Seal wanted for the drain of a drone's spray tank. The drain is closed by a screw cap that is tightened by hand and taken off daily to clean a strainer.

The seal lies between two flat faces. One is the end of the neck, a ring from 19 to 37.5 mm in diameter. The other is the floor of the cap, which is 38 mm across inside. The strainer, 15 mm thick, passes through the middle. Leave about 0.3 mm of squeeze to the hand. The liquid stands no more than about 250 mm above the seal, so pressure is slight, but it is pesticide or fertiliser and must not drip. 400 a year, plus spares.

With so little pressure, the hand that tightens the cap is the limit, not the liquid. A ring over the neck's whole face would have 821 mm² to squeeze. I make it narrow instead: 37.5 mm outside and 31 mm inside, or 350 mm², so the same hand presses it more than twice as hard.

The outside is 0.5 mm smaller than the cap's bore. The ring drops in easily and is still centred, so it always lies on the neck's end. The 31 mm hole is well clear of the strainer.

Silicone is soft and recovers after each opening. At 2 mm thick, the 0.3 mm of squeeze is 15%, which takes up small errors in the two plastic faces. A flat ring needs no mould: it is laser-cut from sheet, and spares come from the same sheet.

CAD program (FreeCAD, mm):

```python
"""Outlet gasket."""

import FreeCAD as App
import Part
from FreeCAD import Vector

OUTLET_D = 40
OUTLET_PITCH = 2
GASKET_T = 2

d = OUTLET_D - OUTLET_PITCH - 0.5
bore = OUTLET_D - 9
length = GASKET_T

tube = Part.makeCylinder(d / 2, length).cut(Part.makeCylinder(bore / 2, length))

result = tube
Part.show(result)
```
